Inside a rangefinder a folded metal lever swings by 1.7° on an upright pin, and any wobble there falsifies the distance shown. The lever's two ears measure 8.6 mm over their outsides and have 2.50 mm reamed holes; it needs 0.2 to 0.6 mm of end play and at most 0.03 mm of play on the diameter. The pin is fitted from above into a zinc boss tapped M1.6, which is 2.9 mm thick and must not be pierced beyond its underside, and the housing's lid is 10.9 mm above the boss. Springs load it sideways with less than 10 N. It must come out again for repair. 10,000 a year.

A shoulder screw does the whole job: pin, upper stop and fastening in one. It is stainless steel 304, which will not rust under a film of grease.

The shoulder is 2.49 mm in diameter, for 0.01 mm of play, and 9 mm long, for 0.4 mm of end play whatever the tightening. With 5 N on the upper ear it bends by about 5 × 8.1³ / (3 × 193,000 × 1.89) = 0.002 mm. A pin as thin as the 1.6 mm thread would bend six times as much.

The head is 4 mm across and 1.2 mm high, with a 0.5 mm slot, and stays 0.7 mm below the lid. The M1.6 end is 2.8 mm long and stops inside the boss.

The blank is cold-headed, the thread rolled and the shank then ground, to hold that fit. The thread ends one pitch short of the shoulder. This leaves a neck 0.35 mm long and as thick as the blank, 1.37 mm, while the bore of an M1.6 tapped hole is only 1.22 to 1.32 mm: in a boss tapped right up to its face, the neck jams before the shoulder seats. The housing's designer is therefore asked to counterbore the boss, 1.7 mm wide and 0.8 mm deep. This clears the neck and also the first turn of the rolled thread, 0.35 mm more, whose root isn't yet down to full depth. The shoulder then seats squarely on the ring around the counterbore, and 2.0 mm of thread still holds. The model below has only the screw, with this neck.

The model, in OpenSCAD:

```openscad
// Pivot screw. The origin is the end of its shoulder; the rolled thread stops one pitch short of it.

$fn = 96;

// a ground pin in reamed ears
PIVOT_D = 2.5;
PIVOT_L = 9;
PIVOT_PLAY = 0.01;
PIVOT_HEAD_D = 4;
PIVOT_HEAD_H = 1.2;

PIVOT_SCREW = 1.6;
PIVOT_SCREW_L = 2.8;
PIVOT_SLOT = 0.5;
PIVOT_LEAD = 0.1;
PITCH = [[1.6, 0.35], [2, 0.4], [2.5, 0.45]];  // ISO metric coarse
PIVOT_BLANK_D = PIVOT_SCREW - 0.65 * lookup(PIVOT_SCREW, PITCH);

eps = 0.01;

module shoulder() {
    r = (PIVOT_D - PIVOT_PLAY) / 2;
    rotate_extrude()
        polygon([
            [0, 0],
            [r - PIVOT_LEAD, 0],
            [r, PIVOT_LEAD],
            [r, PIVOT_L + eps],
            [0, PIVOT_L + eps]
        ]);
}

module blank() {
    translate([0, 0, -PIVOT_SCREW_L])
        cylinder(d = PIVOT_BLANK_D, h = PIVOT_SCREW_L + eps);
}

module thread() {
    translate([0, 0, -PIVOT_SCREW_L])
        cylinder(d = PIVOT_SCREW, h = PIVOT_SCREW_L - lookup(PIVOT_SCREW, PITCH));
}

module head() {
    translate([0, 0, PIVOT_L])
        cylinder(d = PIVOT_HEAD_D, h = PIVOT_HEAD_H);
}

module slot() {
    translate([-PIVOT_HEAD_D, -PIVOT_SLOT / 2, PIVOT_L + PIVOT_HEAD_H - PIVOT_SLOT])
        cube([2 * PIVOT_HEAD_D, PIVOT_SLOT, PIVOT_SLOT + eps]);
}

difference() {
    union() {
        shoulder();
        blank();
        thread();
        head();
    }
    slot();
}
```
